- Job: keeps rain and spray off a drone's electronics; lifts off for service.
- Datum: centre axis, and the cover's rim at z = 0.
- Below: a twelve-sided plate, 372 mm across flats, 0.5 mm under the rim, with an edge gasket 380 mm across flats.
- Three posts at 30°, 150° and 270°: M3 threads at z = 10.5, faces 188.5 mm from the axis, leaning in 3°.
- Six 40 mm arm tubes, every 60° from 0°, axes at z = 24.5, in place before the cover goes on. Soft oval collars, 74 × 58 mm at their largest, seal round them.
- Two 6.35 mm antenna studs at z = 10.5, on the 30° and 210° faces, 15 mm clockwise of centre.
- A light 14 × 5 mm at the rim of the 270° face, 31 mm anticlockwise of centre.
- Room: electronics and leads reach z = 90; antennas need it below z = 140; mast feet start 205 mm out.
- Inside air must breathe through a 44 × 68 mm cloth.
- Sun, rain, 0 to 40 °C. 200 a year.

At 200 a year a large injection mould does not pay, so I vacuum-form the cover in ASA, which stands sunlight. The wall is 1.9 mm. The sides lean 3°, which frees the part from its tool and lays it flat on the posts.

The twelve flats follow the plate, 382 mm across at the rim, and give each arm a flat face to seal on. A round shoulder leads to a stepped top, domed to shed water, 114.5 mm high. That clears the leads and stays below the antennas.

The six arm openings are routed ovals of 72.4 × 56.4 mm, slightly smaller than the collars so that these seal. Each runs out through the rim as a 41 mm slot, so the cover drops straight over the fixed tubes.

The vent is a field of 47 holes of 4 mm on one side face, where rain does not stand. It fits within the cloth with a margin for its adhesive. The screw holes are 3.4 mm, the antenna holes 6.5 mm, and a notch in the rim clears the light.

CAD program (build123d, mm):

```python
"""Canopy."""

from functools import cache
from math import hypot, radians, sqrt, tan
from build123d import *

ARM_Z = 490
ARM_ANGLES = range(0, 360, 60)
CLEAR = {3: 3.4, 4: 4.5, 5: 5.5, 8: 8.4}
CANOPY_A, CANOPY_RIM_Z, CANOPY_H, CANOPY_DRAFT, CANOPY_WALL, CANOPY_EDGE = 191, 465.5, 114.5, 3, 1.9, 10
TOP_R, TOP_H, TOP_STEP, TOP_EDGE = 148, 95, 7, 4
SHOULDER = ((175, 77), (204, 58))
VENT_ANGLE, VENT_SIZE, VENT_Z, VENT_PITCH, VENT_HOLE = 330, (22, 29), 25, 7, 4
POST_ANGLES = (30, 150, 270)
CANOPY_SCREW_Z = 10.5
LIGHT_ANGLE, LIGHT_Y, LIGHT = 270, 31, (18, 14, 5)
WHIP_ANGLES = (30, 210)
WHIP_Y = -15
SMA_HOLE = 6.5
TUBE_D = 40
COLLAR_GRIP = 0.8
COLLAR = ((0, 37, 29), (8, 35, 28), (22, 28.5, 25), (40, 23.5, 22.5), (56, 21.6, 21.5), (64, 21.1, 21))  # along, half width, half height


def on_wall(angle, y, z):
    """A place on the outside of the canopy's face at that angle, with z pointing out."""
    return Rot(0, 0, angle) * Pos(CANOPY_A - z * tan(radians(CANOPY_DRAFT)), y, z) * Rot(0, 90 - CANOPY_DRAFT, 0)


CANOPY_SCREWS = [on_wall(angle, 0, CANOPY_SCREW_Z) for angle in POST_ANGLES]
WHIPS = [on_wall(angle, WHIP_Y, CANOPY_SCREW_Z) for angle in WHIP_ANGLES]
VENT = on_wall(VENT_ANGLE, 0, VENT_Z)
VENTS = [VENT * Pos(u, v, 0) for i in range(-3, 4) for j in range(-5, 5)
         for u, v in [(i * VENT_PITCH * sqrt(3) / 2, (j + i % 2 / 2) * VENT_PITCH)] if hypot(u / VENT_SIZE[0], v / VENT_SIZE[1]) <= 1]
CUT, KEEP = Mode.SUBTRACT, Mode.INTERSECT


def holes(places, d, depth):
    """Holes that run along -z of each place, from just above it."""
    add([Solid.make_cylinder(d / 2, depth + 1, Plane(place * Pos(0, 0, -depth))) for place in places], mode=CUT)


def rectangle(xs, ys, mode=Mode.ADD):
    with Locations((sum(xs) / 2, sum(ys) / 2)):
        Rectangle(abs(xs[1] - xs[0]), abs(ys[1] - ys[0]), mode=mode)


def twelve_sides(half_width, radius, z=0):
    """A twelve-sided face with a flat toward each arm and one between."""
    with BuildSketch(Plane.XY.offset(z)) as sketch:
        RegularPolygon(half_width, 12, major_radius=False, rotation=15)
        fillet(sketch.vertices(), radius)
    return sketch.sketch


def canopy_profile(wall):
    """Half the section of the domed top, its step and the shoulder."""
    edge, foot = (TOP_R - 2 - wall, TOP_H - 0.8 * wall), (TOP_R - wall, TOP_H - TOP_STEP - 0.8 * wall)
    mid, end = ((r, z - 1.15 * wall) for r, z in SHOULDER)
    with BuildSketch(Plane.XZ) as profile:
        with BuildLine():
            TangentArc((0, CANOPY_H - wall), edge, tangent=(1, 0))
            Line(edge, foot)
            ThreePointArc(foot, mid, end)
            Polyline(end, (end[0], -30), (0, -30), (0, CANOPY_H - wall))
        make_face()
        fillet(profile.vertices().sort_by_distance(Vector(edge))[0], TOP_EDGE - wall)
        fillet(profile.vertices().sort_by_distance(Vector(foot))[0], 2 + wall)
    return profile.sketch


@cache
def canopy_body(wall=0.0, below=0.0):
    """A twelve-sided drum under a round shoulder, with a stepped, domed top."""
    lean, (mid, end) = tan(radians(CANOPY_DRAFT)), SHOULDER
    with BuildPart() as body:
        loft([twelve_sides(CANOPY_A - wall - z * lean, CANOPY_EDGE - wall, z) for z in (-below, CANOPY_H + 5)], ruled=True)
        revolve(canopy_profile(wall), Axis.Z, mode=KEEP)
        eaves = [e for e in body.edges() if e.bounding_box().min.Z > end[1] - wall and e.bounding_box().max.Z < mid[1]]
        fillet(eaves, TOP_EDGE - wall)
    return body.part


def collar_opening():
    """Seen along an arm: the oval that seals on the collar, and the way in for the tube."""
    with BuildSketch() as opening:
        Ellipse(COLLAR[0][1] - COLLAR_GRIP, COLLAR[0][2] - COLLAR_GRIP)
        rectangle((-TUBE_D / 2 - 0.5, TUBE_D / 2 + 0.5), (-COLLAR[0][2] - 2, 0))
    return opening.sketch


def light_opening():
    with BuildSketch() as opening:
        RectangleRounded(LIGHT[1] + 2, 2 * LIGHT[2], 1.6)
    return opening.sketch


ARCHES = [on_wall(angle, 0, ARM_Z - CANOPY_RIM_Z) * Rot(0, CANOPY_DRAFT, 90) for angle in ARM_ANGLES]
LIGHT_NOTCH = on_wall(LIGHT_ANGLE, LIGHT_Y, 0) * Rot(0, CANOPY_DRAFT, 90)

with BuildPart() as canopy:
    add(canopy_body())
    add(canopy_body(CANOPY_WALL, 1), mode=CUT)
    for place in ARCHES:
        extrude(place * collar_opening(), 8, both=True, mode=CUT)
    extrude(LIGHT_NOTCH * light_opening(), 4, both=True, mode=CUT)
    holes(VENTS, VENT_HOLE, 3)
    holes(CANOPY_SCREWS, CLEAR[3], 3)
    holes(WHIPS, SMA_HOLE, 3)

result = canopy.part
```
